The output shaft of a robot arm's joint turns in two 25 × 37 × 7 bearings and lets a 12 mm bundle of wires pass through it, free to twist. From the first bearing's outer face as datum, the bearings fill 0 to 7 and 79.5 to 86.5 mm, a gear of 26 mm bore and 72 mm pitch diameter sits from 35 to 55 mm, its 20° teeth from 45 to 55 mm, with a loose sleeve between it and the second bearing, and the arm's hub, of 24 mm bore, sits from -39 to -17 mm and must not slide off; gear and hub each take a low key of 6 × 4 × 18 mm. It carries 27 N m of torque, 38 N m at peak, with 15 N m of bending from the arm, and twelve are made a year.

The wires set the size. A 15 mm bore leaves 1.5 mm all round the bundle, and the outside follows from the bearings. Strength is easily had. At the 21 mm waist, 38 N m gives 38,000 / 1,345 = 28 MPa of shear. The gear's teeth push with 38,000 / 36 / cos 20° = 1,123 N, of which the first bearing takes 1,123 × 33 / 79.5 = 466 N; at the waist's far end, 21.5 mm from that bearing's middle, this adds 10 N m to the arm's 15 N m, so the bending is at most 25,000 / 672 = 37 MPa. The hub's keyway is weaker in torsion: the wall under it, 2 mm thick in a ring that encloses 290 mm², sees 38,000 / (2 × 290 × 2) = 33 MPa, and the corners about three times that. C45 yields at some 300 MPa, or 175 MPa in shear, so plain C45 will do.

The diameters fall from the middle to both ends, so every piece slides on from its own side. Two 28 mm collars locate them: one stops the first bearing, the other the gear. Between them the shaft narrows to 21 mm, as nothing sits there. The bearing seats are 25.01 mm for a light press; those for gear and hub are 0.02 mm under size.

A groove for a circlip lies just outside the hub. Both keyways are on the same side and 2.5 mm deep, which leaves 2 mm of wall at the hub. All seats are turned in one chucking, so they run true together; the keyways are milled afterwards.

The model, in build123d:

```python
"""Hollow shaft."""

from build123d import *

BEARING_BORE = 25
BEARING_W = 7
SHAFT_BORE, COLLAR, WAIST, WHEEL_BORE, HUB_BORE, SHAFT_TOP = 15, 28, 21, 26, 24, 90
KEY_W, KEY_H, KEY_L, KEYWAY = 6, 4, 18, 2.5  # DIN 6885-3 low key
WHEEL_Z = 35
WHEEL_HUB_L = 10
WHEEL_FACE = 10
HUB_PLANE = -28
HUB_T = 22
CIRCLIP_BORE = 22.9
CIRCLIP_GROOVE = 1.3
SHAFT_NOSE = 3.5
CUT = Mode.SUBTRACT


def turned(points, plane=Plane.XY, mode=Mode.ADD):
    """Revolves a half section of (radius, height) points about the plane's z."""
    revolve(Face(Wire.make_polygon([plane.from_local_coords((r, 0, z)) for r, z in points])), Axis(plane.origin, plane.z_dir), mode=mode)


def ring(bore, outside, z0, z1, edge=0.0):
    """Half section of a ring, with its four edges chamfered if edge is given."""
    a, b = bore / 2, outside / 2
    if not edge:
        return [(a, z0), (b, z0), (b, z1), (a, z1)]
    return [(a + edge, z0), (b - edge, z0), (b, z0 + edge), (b, z1 - edge), (b - edge, z1), (a + edge, z1), (a, z1 - edge), (a, z0 + edge)]


WHEEL_TOP = WHEEL_Z + WHEEL_HUB_L + WHEEL_FACE
KEYWAYS = [(HUB_PLANE, HUB_BORE / 2 - KEYWAY), ((WHEEL_Z + WHEEL_TOP) / 2, WHEEL_BORE / 2 - KEYWAY)]  # z, radius of the floor
HUB_END = HUB_PLANE - HUB_T / 2


def shaft_section():
    """Hub seat, bearing seat (k5), two collars with a waist between, wheel seat, bearing seat."""
    bore, hub, seat, collar, wheel = SHAFT_BORE / 2, HUB_BORE / 2 - 0.01, BEARING_BORE / 2 + 0.005, COLLAR / 2, WHEEL_BORE / 2 - 0.01
    end, shoulder = HUB_END - SHAFT_NOSE, HUB_END + HUB_T
    return [(bore + 1, end), (hub - 0.5, end), (hub, end + 0.5), (hub, shoulder), (seat, shoulder), (seat, BEARING_W), (collar, BEARING_W), (collar, BEARING_W + 3),
            (WAIST / 2, BEARING_W + 10), (WAIST / 2, WHEEL_Z - 10), (collar, WHEEL_Z - 3), (collar, WHEEL_Z), (wheel, WHEEL_Z), (wheel, WHEEL_TOP - 1), (seat, WHEEL_TOP - 0.5), (seat, SHAFT_TOP - 0.5), (seat - 0.5, SHAFT_TOP), (bore + 1, SHAFT_TOP), (bore, SHAFT_TOP - 1), (bore, end + 1)]


with BuildPart() as shaft:
    turned(shaft_section())
    turned(ring(CIRCLIP_BORE, COLLAR, HUB_END - CIRCLIP_GROOVE, HUB_END), mode=CUT)
    for z, floor in KEYWAYS:
        with BuildSketch(Plane.YZ.offset(-floor)):
            with Locations((0, z)):
                SlotOverall(KEY_L, KEY_W, rotation=90)
        extrude(amount=-KEY_H, mode=CUT)

result = shaft.part
```
